This plate closes the top of a cleaning robot's frame, carries 8 kg of electronics and holds the lower covers; 100 are needed a year. Datum: drive axle x = 0, centreline y = 0, rail tops z = 0. It is welded to two rails, 30 wide, at y ±140, under body posts at x -15 and 625. The body above has inner faces at y ±248.8 and x -308.8, with 73.8 corner radii. Lower covers lie against it at y ±238.8 and x 674.8, with M5 screws at z -15: x -100 and 105 on both sides, x 160, 390 and 620 at +y, and y ±110 and ±218 astern. From above come M5 screws at (62,±166), (568,±166) and (-160,±43), and a 45 mm pipe at (-160,0). Scanner brackets hang from M6 screws at (-178.3,±184.3) and (-154.3,±208.3). Cables need 36 mm holes at (0,±24), (-235,±185), (585,±197) and (328,197).

One folded sheet can be both the deck of the frame and the screw flange for the covers. I make it from 2.5 mm S235, laser cut and folded, which welds to the rails and is thick enough for rivet nuts.

Lips reach 27 mm down along both sides and the rear, and hold the cover screws 15 mm below the plate. The side lips start at x -125. Ahead of that the plate stays flat and widens to 495.6 mm, 1 mm inside the body on each side, which leaves the corners free for the scanner brackets. Reliefs part the lips from the flat nose and from each other, so each folds cleanly.

A 480 × 230 mm window between the rails takes out 2.2 kg, and the electronics cover it. The pipe hole is 48 mm, for 1.5 mm of play all round. Blank corners are rounded to 0.8 mm and outer edges broken by 0.3 mm for the fitter's hands.

CAD program (build123d, mm):

```python
"""Chassis plate."""

from collections import Counter
from build123d import *

NOSE_X = -310
HALF_WIDTH = 250
NOSE_R = 75
CHASSIS_Z, CHASSIS_T, CHASSIS_LIP = 342, 2.5, 27
COVER_T = 1.2
EDGE_BREAK, BLANK_R = 0.3, 0.8  # on the cut edges and corners of the panels that a hand meets
CLEAR = {3: 3.4, 4: 4.5, 5: 5.5, 6: 6.6, 8: 9}  # ISO 273, medium
RIVET_HOLE = {4: 6, 5: 7, 6: 9}
TUBE = 30
RAIL_Z = CHASSIS_Z - TUBE / 2
GROMMET_HOLE, LEAD_HOLE, CHASSIS_WINDOW = 36, 25, (315, 480, 230)
MOTOR_WAYS, SCANNER_WAYS, REAR_WAYS = ({s: (x, s * y) for s in (-1, 1)} for x, y in ((0, 24), (-235, 185), (585, 197)))
SONAR_WAY = (328, 197)
CABLE_WAYS = [*MOTOR_WAYS.values(), *SCANNER_WAYS.values(), *REAR_WAYS.values(), SONAR_WAY]
SKIRT_Y = 240
SKIRT_REAR = 676
SKIRT_IN = SKIRT_Y - COVER_T
SKIRT_SCREW_XS, PANEL_SCREW_XS, END_SCREW_YS = (-100, 105), (160, 390, 620), (-110, 110)
REAR_CORNER_Y = 218  # the rear skirt is screwed on close to its corners, for the door hangs on one of them
REAR_SCREW_YS = (-REAR_CORNER_Y, *END_SCREW_YS, REAR_CORNER_Y)
SCANNER_X = -184
SCANNER_Y = 214
CORNER_SCREWS = (-25, 17)
NOZZLE_X = -160
DUCT_D = 45
PIPE_SCREW_Y = 43
PANEL_X = 315
PANEL_SCREWS = (506, 332)
SIDES = (-1, 1)


def grid(dx, dy, x=0, y=0):
    """The four corners of a hole pattern."""
    return [(x + i * dx / 2, y + k * dy / 2) for i in SIDES for k in SIDES]


def folded(plane, corners, t, r):
    """Section of a sheet t thick that lies to the left of the path through corners; r: the inside radius, or one for each bend."""
    path = [Vector(p) for p in corners]
    ways = [(b - a).normalized() for a, b in zip(path, path[1:])]
    left = [Vector(-w.Y, w.X) for w in ways]
    back = [path[0] + left[0] * t, *(p + (a + b) * (t / (1 + a.dot(b))) for p, a, b in zip(path[1:], left, left[1:])), path[-1] + left[-1] * t]
    bends = list(zip(r if isinstance(r, list) else [r] * len(ways), (a.cross(b).Z > 0 for a, b in zip(ways, ways[1:]))))
    with BuildSketch(plane) as section:
        with BuildLine():
            FilletPolyline(*path, radius=[inside + t * outer for inside, outer in bends])
            FilletPolyline(*back, radius=[inside + t * (not outer) for inside, outer in bends])
            Line(path[0], back[0])
            Line(path[-1], back[-1])
        make_face()
    return section.sketch


def holes(plane, spots, d, reach=10):
    """Round holes in the piece being built, reach to each side of plane."""
    with BuildSketch(plane) as circles:
        with Locations(*spots):
            Circle(d / 2)
    extrude(circles.sketch, amount=reach, both=True, mode=Mode.SUBTRACT)


def windows(plane, spots, width, height, r, reach=10):
    """Windows with round corners; with r half the height they are slots."""
    with BuildSketch(plane) as shapes:
        with Locations(*spots):
            SlotOverall(width, height) if 2 * r == height else RectangleRounded(width, height, r)
    extrude(shapes.sketch, amount=reach, both=True, mode=Mode.SUBTRACT)


def is_cut(face, t):
    """A cut face is no wider than its sheet is thick."""
    return 2 * face.area < t * sum(edge.length for edge in face.edges())


def round_corners(piece, t):
    """Rounds the blank's corners and reliefs in the sheet piece being built, t thick."""
    normals = {}
    for face in piece.faces().filter_by(lambda face: is_cut(face, t)):
        for edge in face.edges():
            normals.setdefault(edge, []).append(face.normal_at(edge @ 0.5))
    fillet([edge for edge, pair in normals.items() if len(pair) == 2 and pair[0].get_angle(pair[1]) > 1], BLANK_R)


def break_edges(piece, t, size):
    """Chamfers both rims of each cut in the sheet piece being built; holes for screws, nuts and panel devices stay square. With size 0 it is left as cut."""
    if size:
        uses = Counter(edge for face in piece.faces() if not is_cut(face, t) for edge in face.edges())
        chamfer([edge for edge, count in uses.items() if count == 1 and not (edge.is_closed and 2 * edge.radius < LEAD_HOLE)], size)


def side_plane(y):
    """An upright plane at y, with x and z as its coordinates."""
    return Plane.XZ.offset(-y)


def corner_place(side):
    """Origin on a corner scanner's axis, level with the rail tops, x outward along the diagonal."""
    return Pos(SCANNER_X, side * SCANNER_Y, 0) * Rot(0, 0, 180 - side * 45)


CORNER_SCREW_SPOTS = [tuple((corner_place(s) * Pos(CORNER_SCREWS[0], k * CORNER_SCREWS[1])).position)[:2] for s in SIDES for k in SIDES]
edge_break = EDGE_BREAK

t, rear, nose, half = CHASSIS_T, SKIRT_REAR - COVER_T, NOSE_X + COVER_T + 1, HALF_WIDTH - COVER_T - 1
lip_from, lip_to, relief, notch, screw_z = -125, 650, 6, 8, RAIL_Z - CHASSIS_Z
with BuildPart() as plate:
    with BuildSketch() as front:
        with Locations((nose, 0)):
            Rectangle(lip_from - relief - nose, 2 * half, align=(Align.MIN, Align.CENTER))
        fillet(front.vertices().group_by(Axis.X)[0], NOSE_R - COVER_T - 1)
        with Locations((lip_from, 0)):
            Rectangle(4 * relief, 2 * (SKIRT_IN - notch))
    extrude(amount=t)
    extrude(folded(Plane.YZ.offset(lip_from), [(SKIRT_IN, -CHASSIS_LIP), (SKIRT_IN, t), (-SKIRT_IN, t), (-SKIRT_IN, -CHASSIS_LIP)], t, t), amount=lip_to - lip_from)
    extrude(folded(Plane.XZ, [(rear, -CHASSIS_LIP), (rear, t), (lip_to - 20, t)], t, t), amount=SKIRT_IN - notch, both=True)
    windows(Plane.XY, [(CHASSIS_WINDOW[0], 0)], *CHASSIS_WINDOW[1:], 20)
    holes(Plane.XY, CABLE_WAYS, GROMMET_HOLE)
    holes(Plane.XY, [(NOZZLE_X, 0)], DUCT_D + 3)
    holes(Plane.XY, CORNER_SCREW_SPOTS, CLEAR[6] + 0.8)
    holes(Plane.XY, grid(*PANEL_SCREWS, PANEL_X) + [(NOZZLE_X, s * PIPE_SCREW_Y) for s in SIDES], RIVET_HOLE[5])
    for s in SIDES:
        holes(side_plane(s * SKIRT_IN), [(x, screw_z) for x in SKIRT_SCREW_XS + PANEL_SCREW_XS * (s > 0)], RIVET_HOLE[5])
    holes(Plane.YZ.offset(rear), [(y, screw_z) for y in REAR_SCREW_YS], RIVET_HOLE[5])
    round_corners(plate, t)
    break_edges(plate, t, edge_break)

result = plate.part
```
